The cargo bay of a hand-thrown aeroplane opens downward between two keels, which the thrower grips from outside at mid-length. The opening is 144.5 mm long and 76 mm wide. Its cover must lie flush with the belly, against a ledge at the rear, 1.5 mm inside the surface, and should keep the keels from being squeezed together. From the opening's front edge, an M3 nut waits on the centre line at 137.5 mm. A tongue 20 mm wide, which holds the front end, will be attached over the first 13 mm of the cover's inner face. Film closes the outside. The cargo hangs elsewhere, so the cover bears only grip and air loads. Three a year.

With no cargo on it, the cover can be an open frame under film. I laser-cut it from 1.5 mm plywood, which matches the depth of the ledge. At 143.7 x 75.2 mm it has a gap of 0.4 mm all round, so it drops in freely. The keels touch it as soon as a hand presses them in by that much.

The rim is 5 mm wide. A crossbar of 8 mm at mid-length stands between the keels just where the hand squeezes, as a strut. By itself it is too slender for that: 75.2 mm long and 1.5 mm thick, it bows at some 60 N with the plywood's face grain across the cover, and at some 4 N with the grain lengthwise, while a firm hand can squeeze with 100 N or more. So I glue a cedar stick 3 mm wide, 5 mm high and 75.2 mm long on edge along the crossbar's inner face: that alone bears some 400 N before it bows. The two windows stop short of solid wood at both ends: in front where the tongue is attached, and behind round the 3.4 mm hole for the screw.

The model, in CadQuery, with the cedar stick in place:

```python
"""Hatch. Between the keels, which it props against the thrower's grip.

X runs aft from the hatch's own front edge, 0.4 behind the opening's; Z runs inward from its outer face.
"""

import cadquery as cq

PLY = 1.5
THICK_PLY = 3
WINDOW_R = 3  # corners of the lightening windows
FORMERS = {"Main": 358, "Bay": 504}  # front faces
RIM, POST = 5, 8  # widths left between the windows
M3_CLEAR = 3.4
KEEL_Y = 39.5
HATCH_GAP = 0.4
REAR_SILL = (14, 24)
TONGUE = (20, 20, 7)  # length, width, reach past the hatch
HATCH_BRACE = (3, 5)  # cedar on edge along the crossbar: width, height

BAY_X, BAY_HALF = (FORMERS["Main"] + PLY, FORMERS["Bay"]), KEEL_Y - THICK_PLY / 2  # the belly's opening
HATCH_X, HATCH_HALF = (BAY_X[0] + HATCH_GAP, BAY_X[1] - HATCH_GAP), BAY_HALF - HATCH_GAP
BAY_MIDDLE = sum(BAY_X) / 2
HATCH_SCREW_X = BAY_X[1] - REAR_SILL[0] / 2

x0, x1 = HATCH_X


def rounded(x, length, width):
    """A ply-thick block with a window's corners, centred on x."""
    return cq.Workplane("XY").center(x - x0, 0).rect(length, width).extrude(PLY).edges("|Z").fillet(WINDOW_R)


# Lightening windows: one on each side of the crossbar
window_length = (x1 - x0 - POST) / 2 - RIM
window_shift = (POST + window_length) / 2
windows = rounded(BAY_MIDDLE - window_shift, window_length, 2 * (HATCH_HALF - RIM)).union(
    rounded(BAY_MIDDLE + window_shift, window_length, 2 * (HATCH_HALF - RIM))
)

# Wood that the windows leave round the tongue and the screw
windows = windows.cut(rounded(x0 + TONGUE[2], TONGUE[0] - 4, TONGUE[1] + 2)).cut(rounded(HATCH_SCREW_X, 14, 14))

hatch = (
    cq.Workplane("XY")
    .box(x1 - x0, 2 * HATCH_HALF, PLY, centered=(False, True, False))
    .cut(windows)
    .cut(cq.Workplane("XY").center(HATCH_SCREW_X - x0, 0).circle(M3_CLEAR / 2).extrude(PLY))
)

# the cedar stick, glued on: keeps the crossbar from bowing under the grip
stick = (
    cq.Workplane("XY", origin=(BAY_MIDDLE - x0, 0, PLY))
    .box(HATCH_BRACE[0], 2 * HATCH_HALF, HATCH_BRACE[1], centered=(True, True, False))
)

result = hatch.union(stick)
```
